- The rear plate of a social robot's torso, from which all else there is positioned. x runs to the robot's left from its middle, z up from the floor.
- Four motor plates, on edge at x 8, -6, -20 and -34: M4 threads at z 436 and 462, a 4 mm dowel at 416, each 76 higher on the next. Their motors point to -x and must stay reachable.
- Side plate at x 67: threads at z 430, 575, 720; dowel at 500.
- Four bearing walls at x ±71 and ±140: threads at z 756, 846; dowels at 835 and 767. They carry the shoulder shafts.
- Two tie rods at x ±14, z 835, M4.
- Computer's bracket: M4 screws at x ±32, z 729.
- A 16 mm belt passes at x 107, z 792 to 846; the front plate's at x -107.
- The left shoulder motor's lead passes at x -28, z 756, in a grommet for a 10 mm hole.
- Foot at z 402, lid tab 60 x 6 at z 892.
- Shoulder torque 18 N m a side. One a year.

Nine members take their place from this plate, so hole position matters more than strength. I cut it by laser from 4 mm 6061, then ream the dowel holes on the mill in one set-up, because a laser-cut hole is too rough to locate from.

Each member gets one round hole of 4.05 mm, which its dowel enters by hand. The bearing walls must also stand upright for their shafts, so each has a second dowel, in a slot 7 x 4.2 mm. A second round hole would fight the first over any error in pitch. The screws pass 4.5 mm holes and only clamp.

The outline widens to 290 mm at the chest. Below, its edge steps with the motor plates and leaves the motors open. A slot 22 mm wide passes the belt's upper run with 3 mm each side. The lower run, at z 792, lies in the slot's rounded end, and its corners clear by only 1 mm: before the plate is cut, that end must go down from z 787 to 780, which gives 3 mm there too. The motor box's plate, which lies on this one's rear, has the same slot and must change with it. The slot's twin at x -107 goes down as well, and lets the front plate share the outline. The bracket's two M4 threads are tapped straight into the plate.

The model, in CadQuery:

```python
"""Back plate. The datum of the torso: all that stands between the plates is located from it.

It is drawn flat: x is the robot's, y is the height above the floor, and z runs forward from the plate's rear face.
"""

import cadquery as cq

BOTH = (-1, 1)
CLEAR = {2: 2.2, 2.5: 2.9, 3: 3.4, 4: 4.5, 5: 5.5, 6: 6.6, 8: 9}
BASE_H = 290
BASE_Z = 97
BASE_TOP = BASE_Z + BASE_H
DECK_T = 5
DECK_TOP = BASE_TOP + DECK_T
FOOT_T = 10
COLUMN_Z = DECK_TOP + FOOT_T
COLUMN_X = 73
COLUMN_T = 8
PLATE_T = 4
CHEST_X, CHEST_Z, CHEST_TOP, SHOULDER_Z, LID_T, LID_TAB = 145, 742, 892, 835, 6, 30
SIDE_X, SIDE_SCREWS = COLUMN_X - 2 - COLUMN_T, (430, 575, 720)
STEP_X = 4
STEP_Z = 436
STEP_IN = 14
STEP_UP = 76
STEP_T = 8
STEP_BELOW = 34
STEP_SCREWS = (0, 26)
STEPS = [(STEP_X - STEP_IN * k, STEP_Z + STEP_UP * k) for k in range(4)]
DOWEL = 4
STEP_DOWEL = -20
SIDE_DOWEL = 500
WALL_DOWEL = 767
DOWEL_SLIP, DOWEL_SLOT = DOWEL + 0.05, (7, DOWEL + 0.2)
TIE_X = 14
CHEST_SLOT = (38, 812, 852)
WALL_X = (71, 140)
WALL_SCREWS = (756, 846)
BELT_X = 107
BELT_SLOT = (22, 787, 879)
BRACKET_SPOTS = [(s * 32, 729) for s in BOTH]

STEP_SPOTS = [(x + STEP_T / 2, z + up) for x, z in STEPS for up in STEP_SCREWS]
SIDE_SPOTS = [(SIDE_X + COLUMN_T / 2, z) for z in SIDE_SCREWS]
TIE_SPOTS = [(s * TIE_X, SHOULDER_Z) for s in BOTH]
WALL_SPOTS = [(s * x, z) for s in BOTH for x in WALL_X for z in WALL_SCREWS]
CHEST_WAY = (28, 756)
BACK_DOWELS = (
    [(x + STEP_T / 2, z + STEP_DOWEL) for x, z in STEPS]
    + [(SIDE_X + COLUMN_T / 2, SIDE_DOWEL)]
    + [(s * x, SHOULDER_Z) for s in BOTH for x in WALL_X]
)

stairs = [
    corner
    for x, z in STEPS
    for corner in ((x - 2, max(z - STEP_BELOW, COLUMN_Z + 20)), (x - 2, z - STEP_BELOW + STEP_UP))
]
outline = [
    (COLUMN_X, COLUMN_Z),
    (-46, COLUMN_Z),
    (-46, stairs[0][1]),
    *stairs,
    (-62, stairs[-1][1]),
    (-62, CHEST_Z),
    (-CHEST_X, CHEST_Z),
    (-CHEST_X, CHEST_TOP),
    (CHEST_X, CHEST_TOP),
    (CHEST_X, CHEST_Z),
    (COLUMN_X, CHEST_Z),
]

plate = cq.Workplane("XY").polyline(outline).close().extrude(PLATE_T).edges("|Z").fillet(2)

# Notch for the lid's tab
plate = (
    plate.faces(">Z").workplane(origin=(0, 0, PLATE_T)).tag("front")
    .center(0, CHEST_TOP).rect(2 * LID_TAB + 0.4, 2 * LID_T).cutThruAll()
)

# Screw holes and cable ways
plate = (
    plate.workplaneFromTagged("front")
    .pushPoints(STEP_SPOTS + SIDE_SPOTS + TIE_SPOTS + WALL_SPOTS).hole(CLEAR[4])
    .workplaneFromTagged("front")
    .pushPoints([(s * TIE_X, 811) for s in BOTH] + [(0, 771)]).hole(7)
    .workplaneFromTagged("front")
    .pushPoints([(s * CHEST_WAY[0], CHEST_WAY[1]) for s in BOTH]).hole(10)
)

# Upright slots: chest, column, belts and wall dowels
plate = (
    plate.workplaneFromTagged("front")
    .pushPoints([(s * CHEST_SLOT[0], sum(CHEST_SLOT[1:]) / 2) for s in BOTH])
    .slot2D(CHEST_SLOT[2] - CHEST_SLOT[1], CLEAR[6], 90).cutThruAll()
    .workplaneFromTagged("front")
    .pushPoints([(41, z + 17) for x, z in STEPS[1:3]])
    .slot2D(26, 13, 90).cutThruAll()
    .workplaneFromTagged("front")
    .pushPoints([(s * BELT_X, sum(BELT_SLOT[1:]) / 2) for s in BOTH])
    .slot2D(BELT_SLOT[2] - BELT_SLOT[1], BELT_SLOT[0], 90).cutThruAll()
    .workplaneFromTagged("front")
    .pushPoints([(s * x, WALL_DOWEL) for s in BOTH for x in WALL_X])
    .slot2D(*DOWEL_SLOT, 90).cutThruAll()
)

# Reamed dowel holes, countersunk in front, and the brackets' M4 threads
plate = (
    plate.workplaneFromTagged("front")
    .pushPoints(BACK_DOWELS).cskHole(DOWEL_SLIP, round(DOWEL_SLIP + 0.6, 1), 90)
    .workplaneFromTagged("front")
    .pushPoints(BRACKET_SPOTS).hole(4)
)

result = plate
```
